The body of a delivery robot is built up on this plate, which stands on four posts above the base. Positions are (x, y) in mm from the robot's centre, y rearward. The posts are at (±146, -133) and (±104, 138), with M4 threads 12 and 13.5 mm before and behind their centres; cables come up through the rear pair in 18 mm bushes. Uprights with M6 threads stand on the plate at (±118, -162) and (±142, 116), and each may press or pull with 200 N. Two speaker brackets need M4 threads at (±24.6, -179) and (±76.1, -172.2). A circuit board sits above on M3 spacers, on 80 x 50 mm centres about (-20, 40). A plastic tray hangs below on 3.5 mm screws at (±165, 0) and (0, ±140), and two sensor leads pass down at (±58, -112). The shell around it is 410 x 458 mm outside. Indoors, 1,000 a year.

Everything meets this part on one level, so a flat sheet of aluminium 5052 is enough, laser cut with its small holes drilled in a jig.

Each upright stands 40 to 44 mm from the nearest post. At 200 N that bends the plate by about 9 N m. Spread over some 60 mm of width, 4 mm of thickness gives roughly 55 MPa, well below this alloy's yield. The same 4 mm holds nearly six turns of M4 thread for the speaker brackets.

The outline follows the shell's shape and measures 392 x 440 mm, which leaves 9 mm all round for the shell's wall and the tray's rim.

Post screws come down through 4.5 mm holes, and the uprights' screws come up through 6.6 mm holes. Four 18 mm holes take cable bushes, two over the hollow posts and two for the sensor leads. The board's spacers are pressed into 4.2 mm holes, so no nut is needed underneath.

CAD program (CadQuery, mm):

```python
"""Body plate."""

import math
import cadquery as cq

CLEAR = {3: 3.4, 4: 4.5, 5: 5.5, 6: 6.6}  # ISO 273 medium
CLINCH_HOLE = 4.2  # for M3 self-clinching standoffs


def two(x, y):
    return [(-x, y), (x, y)]


def four(x, y):
    return [(i * x, j * y) for j in (-1, 1) for i in (-1, 1)]


def spots(places, points):
    """Where the points of a piece fall in plan, for each of its places."""
    return [(place * cq.Location((x, y, 0))).toTuple()[0][:2] for place in places for x, y in points]


base_plan = (219, 243, 140, 120, 650, 450)
end_thread = 6
posts = two(146, -133) + two(104, 138)
slot_post_size = (32, 16, 12)  # outside, bore and the screws' radius
cable_post_size, cable_bush_d = (35, 18, 13.5), 18  # the rear pair, whose bushes pass an RJ45 plug
post_sizes = [slot_post_size] * 2 + [cable_post_size] * 2
post_holes = [(x, y + way * size[2]) for (x, y), size in zip(posts, post_sizes) for way in (-1, 1)]
tray_screws = two(165, 0) + [(0, -140), (0, 140)]
floor_lead_holes = two(58, -112)
frame_t, body_plate_inset = 4, 23
lower_uprights = two(118, -162) + two(142, 116)
door_board_at = (-20, 40)
door_board_holes = four(40, 25)
bracket_holes = two(26, 18)
speaker_places = [
    cq.Location((0, base_plan[5] - base_plan[1], 0))
    * cq.Location((0, 0, 0), (0, 0, 1), turn)
    * cq.Location((0, -403.9, 0))
    for turn in (-7.5, 7.5)
]


def plan_arcs(plan, inset=0):
    """The +x half of a plan outline, from the front to the rear: (end point, radius) of its first four tangent arcs."""
    half_width, half_length, front_r, rear_r, side_r, end_r = (size - inset for size in plan)
    side = cq.Vector(half_width - side_r, 0)
    corners = []
    for way, corner_r in ((-1, front_r), (1, rear_r)):
        end = cq.Vector(0, way * (half_length - end_r))
        span, to_side, to_end = (end - side).Length, side_r - corner_r, end_r - corner_r
        turn = math.acos((span**2 + to_side**2 - to_end**2) / (2 * span * to_side))
        heading = math.atan2(end.y - side.y, end.x - side.x) + way * turn
        centre = side + cq.Vector(math.cos(heading), math.sin(heading)) * to_side
        corners.append((end + (centre - end).normalized() * end_r, side + (centre - side).normalized() * side_r))
    (a, b), (d, c) = corners
    return [(a, end_r), (b, front_r), (c, side_r), (d, rear_r)]


def plan_outline(inset):
    """The outline of the base, set in by inset."""
    arcs = plan_arcs(base_plan, inset)
    right = [(end.x, end.y) for end, _ in arcs]
    points = right + [(-x, y) for x, y in reversed(right)]
    radii = [arcs[k][1] for k in (1, 2, 3, 0, 3, 2, 1, 0)]
    outline = cq.Workplane("XY").moveTo(*points[0])
    for end, radius in zip(points[1:] + points[:1], radii):
        outline = outline.radiusArc(end, -radius)
    return outline.close()


body_plate_taps = spots(speaker_places, bracket_holes)
door_board_standoffs = spots([cq.Location((*door_board_at, 0))], door_board_holes)

plate = (
    plan_outline(body_plate_inset)
    .extrude(frame_t)
    .faces(">Z")
    .workplane(origin=(0, 0, 0))
    .pushPoints(posts[2:] + floor_lead_holes)
    .hole(cable_bush_d)
    .pushPoints(lower_uprights)
    .hole(CLEAR[end_thread])
    .pushPoints(tray_screws + body_plate_taps)
    .hole(4)
    .pushPoints(door_board_standoffs)
    .hole(CLINCH_HOLE)
    .pushPoints(post_holes)
    .hole(CLEAR[4])
)

result = plate
```
